A fibre plug holds its cable by the aramid yarn, and this sleeve clamps the yarn to a metal post. Zero is the rear face of the plug's body, where the sleeve starts.

- Post: 2.6 mm across, ending at 4.5 mm. Two grooves, 2.2 mm across and 0.8 wide, start at 1.0 and 2.5 mm. The yarn lies over it.
- Cable jacket: 2.0 mm across, soft, from 4.5 mm on. It must be held too, without crushing the 0.9 mm fibre tube inside.
- A shrink tube with a 0.25 mm wall and then a soft boot go over the sleeve's rear; sleeve and shrink tube together may be at most 4 mm across.
- It is fitted over post and yarn, and closed with a hand or bench tool.
- Cable pull is 50 N.
- Allow for 320,000 a year.

The sleeve has to go on loose and end up tight, so it is ductile C260 brass, turned wide and crimped down in place. The sizes here are those after crimping, with the flattened yarn's thickness left out.

Over the post it is 3.3 mm outside with a 2.6 mm bore. Two dents, 0.1 mm deep, sit exactly over the post's grooves and press the yarn into them. Whether that holds 50 N is to be tested.

Behind the post it steps down to a neck, 2.8 mm outside and 2.1 mm inside, running to 8 mm. One dent of 0.15 mm narrows the bore to 1.8 mm. It bites the jacket by 0.1 mm all round and stays well clear of the fibre tube. With a 0.25 mm shrink tube on the neck, the outside comes back to 3.3 mm, so the boot slides over a level surface.

The model, in CadQuery:

```python
"""Crimp sleeve. Here z runs back from the plug's nose: the rear face of the plug's body, the brief's zero, is at z = 19."""

from math import radians, tan
import cadquery as cq

BODY_END = 19
POST_D = 2.6
POST_END = 23.5
GROOVE_W = 0.8
GROOVES = (16, 17.5, 20, 21.5)
SLEEVE_D, NECK_D, NECK_BORE, NECK_Z, SLEEVE_END, DENT = 3.3, 2.8, 2.1, 24.3, 27, 0.1  # as crimped
NECK_DENT_Z, NECK_DENT = 25.3, 0.15  # bites the leg's jacket


def turned(*outline):
    """A solid of revolution about z, from (diameter, z) corners."""
    return (
        cq.Workplane("XZ")
        .polyline([(d / 2, z) for d, z in outline])
        .close()
        .revolve(360, (0, 0, 0), (0, 1, 0))
    )


def tube(outer, bore, start, end):
    return turned((bore, start), (outer, start), (outer, end), (bore, end))


def drill_point(d, to_d):
    """The length of a 118 degree point between two diameters."""
    return (d - to_d) / 2 / tan(radians(59))


def plain_sleeve(outer, bore):
    return turned((bore, BODY_END), (outer, BODY_END), (outer, NECK_Z - (outer - NECK_D) / 2), (NECK_D, NECK_Z), (NECK_D, SLEEVE_END),
                  (NECK_BORE, SLEEVE_END), (NECK_BORE, POST_END + drill_point(bore, NECK_BORE)), (bore, POST_END))


sleeve = plain_sleeve(SLEEVE_D, POST_D)
on_aramid = [(SLEEVE_D, POST_D, z, DENT) for z in GROOVES[2:]]
for outer, bore, z, dent in (*on_aramid, (NECK_D, NECK_BORE, NECK_DENT_Z, NECK_DENT)):  # the dents also key boot and shrink tube
    sleeve = sleeve.union(tube(bore, bore - 2 * dent, z, z + GROOVE_W))
    sleeve = sleeve.cut(tube(outer, outer - 2 * dent, z, z + GROOVE_W))

result = sleeve
```
